This crank swings a landing leg up through a short link. Place everything from the shaft's axis, and depths from the flange of the bush behind the crank.

- Shaft: 11.93 mm, cross-drilled for a 3 mm pin 3.1 mm from the flange. The pin passes the drive's torque, 3.6 N m rated and 6 N m stalled.
- Link pin: a shoulder screw 34 mm out, 6 mm shoulder, M4 thread 4.5 mm long. The link's near face lies 6.3 mm from the flange, its middle 9.55 mm.
- With the leg down, one edge rests on a 4 mm stop pin, 26 mm along and 7.5 mm off the line of centres.
- A hard landing sends about 590 N along the crank.
- Number: 120 a year.

Flange and link leave 6.3 mm, so the crank is a flat 6 mm bar with 0.1 and 0.2 mm to spare.

The stop pin fixes one edge at 5.5 mm from the centreline. I mirror it, which gives an arm 11 mm wide. The link pushes 6.45 mm off the crank's middle: 590 N makes 3.8 N m of bending. Across the link pin's hole that comes to about 125 MPa, against a yield of 240 for 6061.

The hub widens to 20 mm to give the cross pin something to push on. At stall, 6 N m over 16 mm is 375 N a side, on 4 by 3 mm of wall, or 31 MPa. The pin's hole is reamed 0.03 under size, so the pin stays put.

The M4 hole has a 6 mm counterbore, 1.5 deep. It pilots the screw's shoulder, so the thread doesn't take the side load alone. The profile is milled, faced and anodised.

The part in CadQuery (millimetres):

```python
"""Retract crank. The shaft's axis is the y axis, and the arm runs along +x; the bush's flange lies at y = 28.8, and depths from it run toward -y."""

import cadquery as cq

DOWEL_PRESS = 0.03  # a dowel's hole is reamed so much under size
SERVO_PILOT = 14
CRANK_HUB = 10
CROSS_PIN_D = 3
PLATE_BUSH = (12, SERVO_PILOT, 3.6)
CRANK = 34
CRANK_Y = (22.7, 28.7)
CRANK_HALF = 5.5
LINK_PIN_D = 6
LINK_STUD = 4.5
CRANK_SEAT = CRANK_Y[1] - LINK_STUD

CROSS_PIN_Y = sum(CRANK_Y) / 2

hub = CRANK_HUB
base = cq.Workplane("XZ", origin=(0, CRANK_Y[0], 0))

crank = (
    base.moveTo(-hub, -hub)
    .lineTo(6, -hub)
    .lineTo(18, -CRANK_HALF)
    .lineTo(CRANK, -CRANK_HALF)
    .threePointArc((CRANK + CRANK_HALF, 0), (CRANK, CRANK_HALF))
    .lineTo(18, CRANK_HALF)
    .lineTo(6, hub)
    .lineTo(-hub, hub)
    .close()
    .extrude(-(CRANK_Y[1] - CRANK_Y[0]))
)
crank = crank.edges("|Y").edges(cq.selectors.BoxSelector((5, 0, -20), (19, 50, 20))).fillet(10)
crank = crank.edges("|Y").edges("<X").fillet(7)

crank = (
    crank.copyWorkplane(base)
    .pushPoints([(0, 0)])
    .hole(PLATE_BUSH[0])
    .copyWorkplane(base)
    .pushPoints([(CRANK, 0)])
    .cboreHole(4, LINK_PIN_D, CRANK_SEAT - CRANK_Y[0])
)

# the cross pin carries the servo's torque
cross_pin = (
    cq.Workplane("XY", origin=(0, CROSS_PIN_Y, -hub))
    .circle((CROSS_PIN_D - DOWEL_PRESS) / 2)
    .extrude(2 * hub)
)

result = crank.cut(cross_pin)
```
